The side frames of a large machine are built apart and bolted to its tower on site. This part ends a horizontal rail and makes that bolted joint.

- Rail: square tube 80 x 80 x 4 mm, meeting the tower at right angles.
- Tower column: a flat face 80 mm wide, wall 6, running at least 58 mm beyond the rail above and below. It can take flush M12 nuts anywhere on its centre line.
- The rail's end stops 10 mm short of the column.
- Worst load: 3 kN downward, close to the joint.
- A fitter needs to reach the screws with a hexagon key from the rail's side.
- Painted shop surroundings. Yearly need: 120.

The column is no wider than the rail, so there is no room for screws beside it. They go above and below, and the plate becomes a strip of 80 x 170 mm.

It is laser-cut from 10 mm S235, which fills the gap to the column, and is welded to the rail's end. Two 13.5 mm holes stand on its upright centre line, 65 mm above and below the middle; a blank strip couldn't be bolted on. That puts each screw 25 mm off the rail's wall. An M12 head is 18 mm across, so 16 mm stays free for the key. Beyond each hole 13 mm of plate remains to the end.

The load is carried by friction: two M12 screws at 30 kN and a friction of 0.15 hold 9 kN against 3. The clearance holes also take up some of the frame's welding error. Corners are rounded to 4 mm.

The part in OpenSCAD (millimetres):

```openscad
// Rail plate, about its middle. Drawn flat: on the machine Y is up, and Z runs along the rail.

$fn = 96;

frame_tube = [80, 80];
plate_t = 10;
outline = [frame_tube[0], frame_tube[1] + 90];
radius = 4;
hole_d = 13.5;
hole_y = frame_tube[1] / 2 + 25;  // clear of M12 screws, above and below the rail

module blank() {
    difference() {
        offset(r = radius)
            square([outline[0] - 2 * radius, outline[1] - 2 * radius], center = true);
        for (a = [-1, 1])
            translate([0, a * hole_y])
                circle(d = hole_d);
    }
}

linear_extrude(height = plate_t, center = true)
    blank();
```
